A toothed encoder wheel and its circuit board lie in a round recess at the back of a motor, and cooling air with coolant mist blows past. The part closes that recess. It sits on a flat iron ring between radius 70 and 84 mm, beyond which the air passes. The ring has four M4 threads on a 158 mm circle and an O-ring of 2 mm cord in a groove 1.55 mm deep, from radius 72.5 to 75.5 mm. Above the ring's face, turning parts rise 13 mm near the axis, and a fixed read head rises 6 mm out to radius 64 mm. A fan starts 46 mm away and needs at least 25 mm of free space in front of it. The ring may reach 85 °C; 2,000 covers are made a year.

A shallow round cup with a flat rim can be drawn in one stroke from a round blank, then trimmed and pierced. DC01 draws easily, and zinc plating protects it from the mist.

The cup is 17 mm deep inside, 4 mm more than the turning parts need. With 1.5 mm sheet it reaches 18.5 mm back and leaves 27.5 mm in front of the fan. Its inner radius of 66 mm clears the read head by 2 mm.

The bend into the rim ends at radius 70.5 mm, so the O-ring from 72.5 mm outward meets flat metal. The four 4.5 mm holes lie outside the O-ring, so their screws need no seals. The rim ends at 84 mm, flush with the ring, and does not narrow the air passage. The 1.5 mm sheet keeps the rim stiff between screws that are a quarter turn apart.

CAD program (build123d, mm):

```python
"""Encoder cover."""

from build123d import *

CLEAR = {3: 3.4, 4: 4.5, 5: 5.5, 6: 6.6, 8: 9}
RING_R = 84
COVER_CIRCLE = 158
COVER_T, COVER_CUP_R, COVER_DEPTH, COVER_BEND_R = 1.5, 66, 17, 3


def outline(corners, plane=Plane.XY):
    """A face through corners (x, y) or (x, y, radius)."""
    if sum(a[0] * b[1] - a[1] * b[0] for a, b in zip(corners, corners[1:] + corners[:1])) < 0:
        corners = corners[::-1]
    with BuildSketch(plane) as face:
        Polygon(*[c[:2] for c in corners], align=None)
        for x, y, *radius in corners:
            if radius and radius[0]:
                fillet(face.vertices().sort_by_distance((x, y, 0))[0], radius[0])
    return face.sketch


def section(corners):
    """Half the section of a round piece, by radius and height."""
    return outline(corners, Plane.XZ)


def cover_line(offset):
    """The drawn cover's section from the axis to the rim: its inside at offset 0, its outside at one thickness."""
    return [(0, COVER_DEPTH + offset), (COVER_CUP_R + offset, COVER_DEPTH + offset, COVER_BEND_R + 1 + offset), (COVER_CUP_R + offset, offset, COVER_BEND_R + COVER_T - offset), (RING_R, offset)]


with BuildPart() as cover:
    revolve(section(cover_line(0) + cover_line(COVER_T)[::-1]), Axis.Z)
    with PolarLocations(COVER_CIRCLE / 2, 4):
        Hole(CLEAR[4] / 2)

result = cover.part
```
